On a salt spreader, an upright 10 mm shaft is driven near its foot by a toothed disc. This piece holds the shaft's lower side bearing. Take the shaft's axis as the datum.

- The bearing is a flanged plastic bush, 15 mm in diameter with two flats 13.6 mm apart, pushed in from below. It must not turn.
- The piece bolts up against a horizontal 25.4 mm tube whose axis is 50.8 mm behind the shaft, with three M6 bolts at 0 and ±42 mm.
- The shaft's upper bearing is fixed in another assembly, so this one must be lined up with it when the machine is built.
- The disc's top edge passes 7 mm below the piece's underside.
- If the drive jams, the shaft pushes the bush fore or aft with up to 600 N.
- Salt, grit and hosing. 20,000 a year.

Everything this piece must do lies in one plane, so it is a flat stamping: 2 mm S235, 120 x 89 mm, with 3 mm corners. Having no folds also keeps it clear of the disc 7 mm below.

The bush's seat is punched to the bush's own shape, a 15 mm circle with flats 13.6 mm apart, so no separate key is needed. At 600 N the bush bears on the edge of the sheet with 600 / (13.6 x 2) = 22 MPa, so a thicker plate would gain nothing there.

Alignment is done with the three bolt holes. They are slots, 9.6 mm long and 7 mm wide, which let the plate move 1.8 mm to each side and 0.5 mm fore and aft around an M6 bolt. The fitter slides it until the shaft turns freely, then tightens. The plate runs 4.5 mm past the far side of the tube. It is powder coated after tumbling.

The part in CadQuery (millimetres):

```python
"""Support plate."""

from math import radians, tan
import cadquery as cq

M6_HOLE = 6.6
LEG_ANGLE = 30
LOWER_Z = 88
LOWER_Y = LOWER_Z * tan(radians(LEG_ANGLE))
PLATE_T, PLATE_W, PLATE_FRONT, PLATE_REAR = 2, 120, -21, 68
PLATE_BOLTS = [(x, LOWER_Y) for x in (-42, 0, 42)]
SHAFT_BUSH_D = 15
SHAFT_BUSH_FLATS = 13.6


def shaft_bush_seat():
    """Two flats keep the bush from turning."""
    flats = cq.Workplane("XY").rect(SHAFT_BUSH_FLATS, 2 * SHAFT_BUSH_D).extrude(PLATE_T)
    return cq.Workplane("XY").circle(SHAFT_BUSH_D / 2).extrude(PLATE_T).intersect(flats)


slots = (
    cq.Workplane("XY")
    .pushPoints(PLATE_BOLTS)
    .slot2D(M6_HOLE + 3, M6_HOLE + 0.4)  # the plate is slid until the shaft turns freely, then bolted
    .extrude(PLATE_T)
)

plate = (
    cq.Workplane("XY")
    .center(0, (PLATE_FRONT + PLATE_REAR) / 2)
    .rect(PLATE_W, PLATE_REAR - PLATE_FRONT)
    .extrude(PLATE_T)
    .edges("|Z")
    .fillet(3)
    .cut(shaft_bush_seat())
    .cut(slots)
)

result = plate
```
